A rail car that overruns its last limit must be caught by buffers at the end of its floor track. Design the piece that holds one buffer to the floor.

Take the floor and the buffer's seat as datums. The buffer is 70 mm across, with an M12 stud 14 mm long, and its axis lies level, 100 mm above the floor. Two M16 anchors stand in line behind the seat, at 45 and 125 mm. Their lower nuts carry your piece with its underside 16 mm above the floor.

The buffer pushes straight back with up to 8.3 kN. On one side a roller of the car passes 41 mm from the buffer's axis, so stay inside that. Indoors, dry. We need 240 a year.

The push acts 84 mm above the underside and tries to tip the piece backward, so it needs an upright and a long foot. Equal angle, 150 × 150 × 20 mm, gives both from one saw cut, three holes and a spot face, with no weld in the load path. The rolled angle's root radius of 16 mm reaches 36 mm from the seat, while the front anchor's upper nut begins at 33 mm, so without the spot face the nut would ride about 0.3 mm up on it. The spot face is 30 mm across and goes 0.2 mm into the foot at the front hole, so that the nut lies flat.

The moment about the foot's mid-thickness is 8.3 kN × 74 mm = 614 N m. Over the 80 mm between the anchors that is 7.7 kN in each. The weakest section is the foot at the front 18 mm hole: 52 mm of width and the 19.8 mm of thickness under the spot face give 181 MPa. S235 would leave a factor of only about 1.2 to yield; S355 leaves 1.9.

The length of 70 mm matches the buffer and stays 6 mm clear of the passing roller. The buffer's stud screws into the upright, whose 20 mm take all of its 14 mm thread.

The part in CadQuery (millimetres):

```python
"""End stop. Its origin lies on its underside, 16 above the floor, in the plane of the buffer's seat; the foot points to +y."""

import cadquery as cq

CLEAR = {4: 4.5, 5: 5.5, 6: 6.6, 8: 9, 10: 11, 12: 13.5, 14: 16, 16: 18}  # clearance holes
STOP_LEG, STOP_T, STOP_Z, STOP_ANCHORS = 150, 20, 16, (45, 125)
STOP_ROOT, STOP_FACE = 16, (30, 0.2)  # the rolled angle's root radius; the spot face's width and its depth in the foot
BUFFER_Z = 100
LEG = (70, 70, 5, 8)


def angle_section(plane, leg, t):
    return cq.Workplane(plane).polyline([(0, 0), (leg, 0), (leg, t), (t, t), (t, leg), (0, leg)]).close()


def make_end_stop():
    stop = (
        angle_section("YZ", STOP_LEG, STOP_T)
        .extrude(LEG[0] / 2, both=True)
        .edges(cq.selectors.NearestToPointSelector((0, STOP_T, STOP_T)))
        .fillet(STOP_ROOT)
    )
    spot_face = (
        cq.Workplane("XY", origin=(0, STOP_ANCHORS[0], STOP_T - STOP_FACE[1]))
        .circle(STOP_FACE[0] / 2)
        .extrude(STOP_ROOT)
    )  # the front nut lies clear of the root
    anchor_holes = (
        cq.Workplane("XY")
        .pushPoints([(0, y) for y in STOP_ANCHORS])
        .circle(CLEAR[16] / 2)
        .extrude(STOP_T)
    )
    buffer_hole = cq.Workplane("XZ", origin=(0, 0, BUFFER_Z - STOP_Z)).circle(12 / 2).extrude(-STOP_T)
    return stop.cut(spot_face).cut(anchor_holes).cut(buffer_hole)


result = make_end_stop()
```
